We need one valve design for both the inlet and the exhaust of a small petrol engine, so 400,000 pieces a year for 200,000 engines.

Measure from the chamber-side face of the valve seat, positive towards the rocker. The seat is a 45 degree cone, 24 mm across at 0 and 21 mm at 1.5 mm. The guide has a 5.5 mm bore from 25.5 to 51 mm. A rubber seal sits on its upper end, and its 5.4 mm lip touches the stem from 53 to 54 mm. A spring retainer is held by a DIN 6799 clip, size 4 and 0.7 mm thick, whose lower face lies at 71 mm. The rocker presses on the stem's end at 75 mm and rolls across it.

The valve opens 4.9 mm. The spring pulls with 67 N shut and about 127 N open. Peak gas pressure is 40 bar, and the exhaust valve stands in burnt gas.

Hot gas and a rubbing stem ask for a heat-proof steel with a hard skin. The valve is 21-4N (X53CrMnNiN21-9), the usual steel for exhaust valves. Hardened 420 would be wrong for the exhaust: the valve's head runs at about 700 °C there, while 420 loses its hardness above about 500 °C and scales at red heat. The inlet valve runs cooler, but one design serves both.

The valve is upset hot from bar so that the head needs little cutting, then solution-treated, aged and ground. This steel reaches only about 30 HRC, so the stem is nitrided against wear and polished, and the end is hard-faced with a cobalt alloy for the rocker. The hard facing is 1.5 mm thick and stops 1.8 mm short of the clip's groove.

The head is 25 mm across. Its 45 degree face runs from 25 down to 20.6 mm and so covers the whole seat. Gas presses it shut with 1.96 kN; over the seat's 106 mm², seen along the stem, that is 18.5 MPa. A 1 mm rim keeps the edge from being sharp, and a tapering neck leads into the stem.

The stem is 5.45 mm, which leaves 0.05 mm in the guide. At 400 °C it is 0.04 mm thicker, so it still runs free, even in a cold guide. The clip's groove is 4 mm across and 0.8 mm wide. At 127 N its core carries only 10 MPa. The end is chamfered, so it enters guide and seal without cutting them. The groove's edges are square, so the seal is fitted over a thin sleeve that covers them.

The model, in CadQuery:

```python
"""Valve, with its stem along +Z.

Z = 0 is the head's chamber-side face. The brief's datum, the seat's face, lies at Z = 1.5.
ROOF (the seat's face), VALVE_FACE, VALVE_TIP and RETAINER_TOP are distances from the crank's axis.
The steel is 21-4N with a nitrided stem, whose last 1.5 mm at the tip is hard facing.
"""

import cadquery as cq

ROOF = 133
STEM = 5.5
VALVE_FACE = ROOF - 1.5
VALVE_TIP = 208
RETAINER_TOP = 204

r, tip = STEM / 2 - 0.025, VALVE_TIP - VALVE_FACE
valve_profile = [(0, 0), (12.5, 0), (12.5, 1), (10.3, 3.2), (4.5, 5), (r, 9), (r, tip - 1), (1.2, tip), (0, tip)]

groove = RETAINER_TOP - VALVE_FACE
groove_profile = [(2, groove - 0.1), (4, groove - 0.1), (4, groove + 0.7), (2, groove + 0.7)]

valve = cq.Workplane("XZ").polyline(valve_profile).close().revolve(360, (0, 0, 0), (0, 1, 0))
groove_ring = cq.Workplane("XZ").polyline(groove_profile).close().revolve(360, (0, 0, 0), (0, 1, 0))

result = valve.cut(groove_ring)
```
